We need the piece that carries both folding spray arms under a helicopter's belly, from one side to the other. Two clamps, each 18 mm wide and centred 40 mm either side of the middle, hold it from above. At each end the arm's joint clamps on over 18 mm, centred 316 mm from the middle, where the axis must point 6° downward. The arms are tubes of 25 mm, and all clamps are bored for that size. A careless hand may pull down with 30 N at a nozzle 673 mm out, and the nozzle should then drop by less than 10 mm on this part's account. Spray chemicals drip on it all day. Production is 300 a year.

One tube from end to end passes the load of each arm straight through both clamps, with no joint in the middle. I use 25 mm 6061 tube with a 1.5 mm wall, bent twice and anodised against the chemicals.

The middle 200 mm stays straight, so the clamps, whose outer faces are 49 mm out, sit well clear of the bends. Each bend turns 6° on a radius of 100 mm, four times the diameter. Then 226 mm of straight tube gives the arm's joint a true seat.

Pulling with 30 N at the nozzle acts 624 mm beyond the clamp: 18.7 N m, or 30 MPa in the tube. Strength is no issue. The tube's own bending lets the nozzle drop about 4 mm. With a 1 mm wall it would be about 5.5 mm.

The model, in CadQuery:

```python
"""Cross tube. The origin is on its axis in the middle; x runs along the tube and y points up."""

import math

import cadquery as cq

ARM_D = 25
ARM_LEVEL = 100
ARM_DROOP = 6
ARM_BEND_R = 100
ARM_INNER = 226
CROSS_TUBE_WALL = 1.5

droop = math.radians(ARM_DROOP)
bow_x = ARM_LEVEL + ARM_BEND_R * math.sin(droop)
bow_y = -ARM_BEND_R * (1 - math.cos(droop))
end_x = bow_x + ARM_INNER * math.cos(droop)
end_y = bow_y - ARM_INNER * math.sin(droop)

path = (
    cq.Workplane("XY")
    .moveTo(-end_x, end_y)
    .lineTo(-bow_x, bow_y)
    .tangentArcPoint((-ARM_LEVEL, 0), relative=False)
    .lineTo(ARM_LEVEL, 0)
    .tangentArcPoint((bow_x, bow_y), relative=False)
    .lineTo(end_x, end_y)
)

end = cq.Plane(
    origin=(-end_x, end_y, 0),
    xDir=(0, 0, 1),
    normal=(math.cos(droop), math.sin(droop), 0),
)

result = (
    cq.Workplane(end)
    .circle(ARM_D / 2)
    .circle(ARM_D / 2 - CROSS_TUBE_WALL)
    .sweep(path)
)
```
